- The table of a toy microscope: it carries slides of 76 × 26 mm and small objects, and lets light through from below.
- Datum: the light axis at the table's top; +y points to the arm, z up, mm.
- The picture shows 3 mm of the specimen; hole and lamp may stray by 0.5.
- Carriage below: top face at z = −7.5, 19 wide, from y = 10 back. Its two screw ears have their tops at z = −11.8, at (±13.5, 22.8).
- A filter wheel with a Ø5.3 bore turns about (0, −17). Its rim reaches y = −41 in front, and up to z = −5.5. A coil spring round the same axis, Ø5.8 inside and Ø7 outside, presses it down from the table's underside; it has 4.8 mm of height, from z = −2.8 to −7.6.
- A pan of Ø77 closes the underside, its rim at z = −5; its middle screw arrives at (0, −17), z = −11.9.
- Clip pins Ø4 turn at (±22, 24).
- The focus guide stands at y = 47.
- Loads: 50 N near the middle, 30 N at the edge.
- 100,000 a year.

A disc of Ø82.5 carries the whole slide and clears the guide by almost 6 mm. It is moulded in ABS, 2.8 mm thick, with a skirt down to −7.5 that hides the pan's rim.

On the front edge, 30 N acts 48 mm ahead of the carriage. Over the 80 mm chord that is 30 × 48 / (80 × 2.8²/6) = 14 MPa; near the narrow support it is higher, so it needs a test.

Two ribs, 1.6 mm thick, rest on the carriage's top near its edges. Beside them two Ø5 bosses reach down to the ears. A third boss at y = −17 does triple duty: the filter wheel turns on it, the wheel's spring sits round its root, and the pan's screw ends in it.

The light hole is Ø7, which covers the 3 mm picture with room for the stray. In front, the skirt is cut back to −5 over 54 mm, so a finger reaches the wheel. The upper rim is rounded by 3 mm for hands and slides.

The model, in OpenSCAD:

```openscad
/* Stage. */

$fn = 96;

WALL = 2;
DRAFT = 0.6;
FIT = 0.2;
PILOT_D = 1.8;
BOSS_D = 5;
WINDOW_X = 10;
BEAM_Y = 10;
RIB = 1.6;
RIB_PITCH = 8;
STAGE_D = 82.5;
STAGE_H = 7.5;
STAGE_ROUND = 3;
STAGE_T = 2.8;
STAGE_HOLE = 7;
STAGE_SCREW_X = 13.5;
STAGE_SCREW_Y = BEAM_Y + 1.5 * RIB_PITCH + RIB / 2;
STAGE_SCREWS = [for (side = [-1, 1]) [side * STAGE_SCREW_X, STAGE_SCREW_Y]];
PAN_TOP = -5;
PAN_FLOOR = -16;
EAR_Z = PAN_FLOOR + WALL + FIT;  // underside of the carriage
FINGER_GAP = 54;
WHEEL_Y = -17;
WHEEL_Z = -11.5;
POST_X = 22;
POST_Y = 24;
POST_PIN = 4;
TRACK_GAP = 0.4;

eps = 0.01;
r = STAGE_D / 2;

function slope(length, angle = DRAFT) = abs(length) * tan(angle);

function unit(v) = v / norm(v);

// Arc that rounds the corner p between its neighbours a and b.
function fillet(a, p, b, radius, steps = 24) =
    let (
        u = unit(a - p),
        v = unit(b - p),
        half = acos(u * v) / 2,
        centre = p + unit(u + v) * radius / sin(half),
        from = p + u * radius / tan(half) - centre,
        start = atan2(from[1], from[0]),
        sweep = sign(cross(v, u)) * (180 - 2 * half)
    )
    [for (i = [0 : steps])
        centre + radius * [cos(start + sweep * i / steps), sin(start + sweep * i / steps)]];

// A round along Z, d across at its start.
module pin(x, y, d, start, end, draft) {
    height = end - start;
    translate([x, y, start])
        cylinder(h = height, r1 = d / 2, r2 = d / 2 - slope(height, draft));
}

// A block on a centred rectangle that narrows upwards.
module drafted_block(size, height, draft) {
    top = size - 2 * slope(height, draft) * [1, 1];
    linear_extrude(height = height, scale = [top[0] / size[0], top[1] / size[1]])
        square(size, center = true);
}

module disc() {
    hole_top = [STAGE_HOLE / 2, 0];
    rim_top = [r - 0.3, 0];
    rim_outer = [r, -STAGE_H];
    rim_inner = [r - WALL, -STAGE_H];
    inner_corner = [r - WALL - 0.2, -STAGE_T];
    hole_bottom = [STAGE_HOLE / 2 + 0.1, -STAGE_T];

    rotate_extrude($fn = 360)
        polygon(concat(
            [hole_top],
            fillet(hole_top, rim_top, rim_outer, STAGE_ROUND),
            [rim_outer, rim_inner],
            fillet(rim_inner, inner_corner, hole_bottom, STAGE_ROUND - WALL),
            [hole_bottom]
        ));
}

module finger_gap() {
    draft = 3;
    translate([0, -STAGE_D / 2, -STAGE_H - eps])
        drafted_block(
            [FINGER_GAP, STAGE_D] + 2 * slope(eps, draft) * [1, 1],
            STAGE_H + PAN_TOP + eps,
            draft
        );
}

// ribs that bear on the carriage
module ribs() {
    rib_x = WINDOW_X - 0.5 - RIB / 2;
    rib_y = (BEAM_Y + r - WALL) / 2;
    for (x = [-rib_x, rib_x])
        translate([x, rib_y, -WALL])
            mirror([0, 0, 1])
                drafted_block([RIB, r - WALL - BEAM_Y], STAGE_H - WALL, DRAFT);
}

// x, y and face of each screw boss
screw_bosses = concat(
    [for (p = STAGE_SCREWS) [p[0], p[1], EAR_Z + WALL]],
    [[0, WHEEL_Y, WHEEL_Z - TRACK_GAP]]
);

module post_holes() {
    for (x = [POST_X, -POST_X])
        translate([x, POST_Y, -STAGE_T - eps])
            cylinder(h = STAGE_T + 2 * eps, d = POST_PIN + FIT);
}

module stage() {
    difference() {
        union() {
            difference() {
                disc();
                finger_gap();
            }
            ribs();
            for (b = screw_bosses)
                pin(b[0], b[1], BOSS_D, b[2], -WALL, -1);
        }
        for (b = screw_bosses)
            pin(b[0], b[1], PILOT_D, b[2] - eps, -WALL, DRAFT);
        post_holes();
    }
}

stage();
```
